- Wanted: spacers that hold a gearmotor's plate parallel to a machine's upright, four to a plate, 480 a year.
- The faces of upright and plate are 120 apart; a coupling or belt runs between them.
- Upright: 12 thick, with countersunk M6 × 25 screws from its far side. Motor plate: 10 thick, with M6 × 20 cap screws from behind.
- Room: 10 mm round each spacer's axis is free.
- Worst load: motor torque and belt pull push each one sideways with about 125 N at the plate.
- All four must be equally long, or the motor's shaft tilts.
- Indoors, dry, behind a cover.

A round bar with a thread in each end does this job, and a lathe with a second spindle, which takes over the bar by its finished end, makes both ends square and the length repeatable in one run. C45 gives strong threads; nickel plating keeps it from rusting.

Held at both ends, the spacer bends in an S: 125 N × 60 mm = 7.5 N m. At 16 diameter that is 19 MPa, so stress doesn't set the size. The diameter gives a seat wide enough round the M6 thread to keep the plate square, and stays within the free 10 mm radius.

The length is 120. M6 is tapped 15 deep at each end: the screws reach in 13 at the upright and 10 at the plate, so neither touches bottom. Both ends are alike, so it can't be fitted the wrong way round.

The model, in OpenSCAD:

```openscad
// Standoff.

$fn = 96;

// Thread diameter, value
PITCH = [[3, 0.5], [4, 0.7], [5, 0.8], [6, 1], [8, 1.25], [10, 1.5]];
CORE = [[3, 2.5], [4, 3.3], [5, 4.2], [6, 5], [8, 6.8], [10, 8.5]];
STANDOFF_D = 16;
STANDOFF_L = 120;
edge = 0.5;
eps = 0.01;

// Round bar from z = 0 up, with both ends chamfered by edge.
module turned(diameter, length) {
    r = diameter / 2;
    rotate_extrude()
        polygon([
            [0, 0],
            [r - edge, 0],
            [r, edge],
            [r, length - edge],
            [r - edge, length],
            [0, length]
        ]);
}

// Cutter for a tapped blind hole, down from z = 0, with a drill point.
module tapped(thread, depth) {
    core = lookup(thread, CORE);
    drilled = depth + 2 * lookup(thread, PITCH);
    rotate_extrude()
        polygon([
            [0, eps],
            [0, -drilled - 0.3 * core],
            [core / 2, -drilled],
            [core / 2, -depth],
            [thread / 2, -depth],
            [thread / 2, eps]
        ]);
}

difference() {
    turned(STANDOFF_D, STANDOFF_L);
    rotate([180, 0, 0]) tapped(6, 15);
    translate([0, 0, STANDOFF_L]) tapped(6, 15);
}
```
